The drone's battery slides onto a power plug that floats in foam on the top cover. I need the housing that keeps plug and foam in place and covers the lead opening.

Datum: aircraft centre line, z from the cover's flat top, front toward −y.
- Plug: x = −36 to 12, y = −149 to −128.5, top at z = 7.8. It moves 1 mm each way; beyond that the cover's opening stops it.
- Foam: a U round the plug's front and sides, x = −40.5 to 16.5, front at y = −153.5. It is 12 mm high when free and should be pressed to about 9.
- Battery: front face at y = −128. The plug must reach it.
- Cover bosses for 3.5 mm tapping screws at (−61, −143) and (23, −143).

Only the foam loads it. Sun, mist, rinsing. 500 a year.

This is a shallow lid open toward the battery. I mould it in PC-ABS with 2 mm walls and 3° of draft, so it leaves a straight-pull tool. The grade must be UV-stabilised: plain PC-ABS turns brittle in the sun.

The plan is x = −71 to 33 and y = −156 to −130. That takes in the foam and both screws, and stays 2 mm in front of the battery. At 11 mm high, the roof's underside is at z = 9: it presses the foam to 9 mm and clears the plug by 1.2.

The rear opening is 51.6 mm wide at the cover. A 48 mm plug that moves 1 mm each way needs 50.

The screws stand in bosses joined to the roof, with their heads sunk on a 2.5 mm seat. The upper rim is rounded by 2.6 mm, and a field is sunk 0.5 mm into the top, which leaves the roof 1.5 mm thick there.

The part in CadQuery (millimetres):

```python
"""Plug hood."""

import math
import cadquery as cq


def tand(a):
    return math.tan(math.radians(a))


def outline(width, depth, r=0.0, inset=0.0, least=0.4):
    """A rectangle with rounded corners, drawn in by inset."""
    sketch = cq.Sketch().rect(width - 2 * inset, depth - 2 * inset)
    return sketch.vertices().fillet(max(r - inset, least)).reset() if r else sketch


def drafted(plan, z0, z1, draft, inset=0.0):
    """An outline raised from z0 to z1, leaning in by the draft angle."""
    x0, x1, y0, y1, r = plan
    first = outline(x1 - x0, y1 - y0, r, inset)
    last = outline(x1 - x0, y1 - y0, r, inset + abs(z1 - z0) * tand(draft))
    return (
        cq.Workplane("XY", origin=((x0 + x1) / 2, (y0 + y1) / 2, z0))
        .placeSketch(first, last.moved(cq.Location(cq.Vector(0, 0, z1 - z0))))
        .loft(ruled=True)
    )


def post(spots, d, z0, z1, draft):
    """Round bosses or holes, d across at z0, narrowing toward z1 by the draft angle."""
    high = z1 - z0
    cone = cq.Solid.makeCone(d / 2, d / 2 - high * tand(draft), high, cq.Vector(0, 0, z0))
    return cq.Workplane("XY").pushPoints(spots).eachpoint(lambda loc: cone.moved(loc))


HOOD_X, HOOD_Y, HOOD_H, HOOD_SCREWS = (-71, 33), (-156, -130), 11, [(-61, -143), (23, -143)]
PLUG_X = -12
PLUG_W = 48
HOOD_WALL = 2
HOOD_PLAN = (*HOOD_X, *HOOD_Y, 6)
HOOD_MOUTH = (PLUG_X - PLUG_W / 2 - 1.8, PLUG_X + PLUG_W / 2 + 1.8, HOOD_Y[1] - 5, HOOD_Y[1] + 2, 0)


def hood_body(inset=0.0):
    body = drafted(HOOD_PLAN, 0, HOOD_H - inset, 3, inset)
    return body.faces(">Z").edges().fillet(2.6 - inset)


hood = (
    hood_body()
    .cut(hood_body(HOOD_WALL))
    .cut(drafted(HOOD_PLAN, HOOD_H, HOOD_H - 0.5, 20, 5.5))  # the field inside its rim
    .union(post(HOOD_SCREWS, 10.6, 0, HOOD_H - 1, -2))
    .cut(post(HOOD_SCREWS, 7.2, 2.5, HOOD_H, -2))
    .cut(cq.Workplane("XY").pushPoints(HOOD_SCREWS).circle(3.9 / 2).extrude(2.5))
    .cut(drafted(HOOD_MOUTH, 0, HOOD_H - HOOD_WALL, 3.5))
)

result = hood
```
